A small toy quadcopter needs a window for the white headlight in its nose, so that the pilot can tell front from back. The lamp sits on the circuit board behind the window and shines forward.

The window is caught between two body halves that close on its axis. Take the front face of their groove as zero, forward positive. The groove is 4.0 mm in diameter and runs from 0 to −1.0. In front, a 3.1 mm bore runs to the nose's end at +1.45. Behind, the same bore continues, and the board's edge stands at −2.55.

Let it stand no more than 1 mm out of the nose, since the aircraft lands on its nose now and then. It carries no other load and sees indoor and garden use. We need 150,000 a year.

Clear acrylic, injection moulded: it passes the light well, and nothing here has to bend.

The body halves do the fastening, so the window is a plain turned shape with a flange. The flange is 3.9 mm across and 0.9 mm thick, which leaves 0.1 mm of play in both directions and lets the halves close fully. The barrel is 3 mm across in the 3.1 mm bore.

The front is a dome of 2.43 mm radius that rises 0.5 mm. It gathers the lamp's light forward and stands only about 0.4 mm out of the nose. A stub of 0.9 mm behind the flange guides the window in the rear bore and ends short of the board.

The mould parts at the back of the flange and is gated there, so the mark stays hidden and the dome is clean.

A trimmed gate leaves a stub of 0.1 to 0.2 mm, but the flange's rim has only 0.05 mm of room all round, so on a fully round rim the stub could hold the halves apart. The rim therefore has a flat 0.3 mm deep at the gate. The gate is at most 1 mm wide, and its stub must stand no more than 0.2 mm out of the flat. That keeps the stub's corners 1.92 mm from the axis, inside the rim's 1.95 mm, so the window fits whichever way it is turned.

With straight walls the window would cling in the mould. Flange and barrel narrow forward, and the stub behind the flange rearward, by 1° a side, which takes less than 0.03 mm off any radius. The flat leans by 2°.

CAD program (CadQuery, mm):

```python
"""Lens. The headlight's window; along z, from the front of its flange."""

import math

import cadquery as cq

NOSE_Y, LENS_D, LENS_FLANGE_D, LENS_FLANGE_Y = -17.4, 3, 3.9, (-15.9, -15)
DRAFT = 0.0175  # 1 degree a side, in mm for each mm of height; the mould parts at the back of the flange
GATE_FLAT = 0.3  # how deep the rim is cut back for the stub of the trimmed gate

r, flange, front = LENS_D / 2, LENS_FLANGE_Y[1] - LENS_FLANGE_Y[0], LENS_FLANGE_Y[0] - NOSE_Y

# the domed nose: a sphere with its top on the axis
top, edge_r, edge_z = front + 0.4, r - (front - 0.1) * DRAFT, front - 0.1
dome_r = (edge_r**2 + (top - edge_z) ** 2) / (2 * (top - edge_z))
half = math.asin(edge_r / dome_r) / 2

lens = (
    cq.Workplane("XZ")
    .moveTo(0, top)
    .lineTo(0, -flange - 0.9)
    .lineTo(r - 0.9 * DRAFT, -flange - 0.9)
    .lineTo(r, -flange)
    .lineTo(LENS_FLANGE_D / 2, -flange)
    .lineTo(LENS_FLANGE_D / 2 - flange * DRAFT, 0)
    .lineTo(r, 0)
    .lineTo(edge_r, edge_z)
    .threePointArc((dome_r * math.sin(half), top - dome_r * (1 - math.cos(half))), (0, top))
    .close()
    .revolve(360, (0, 0, 0), (0, 1, 0))
)

# the gate's flat, on the rim alone, with twice the draft
flat = LENS_FLANGE_D / 2 - GATE_FLAT
gate = (
    cq.Workplane("XZ")
    .polyline([(flat, -flange), (LENS_FLANGE_D, -flange), (LENS_FLANGE_D, 0), (flat - 2 * flange * DRAFT, 0)])
    .close()
    .extrude(LENS_D, both=True)
)

result = lens.cut(gate)
```
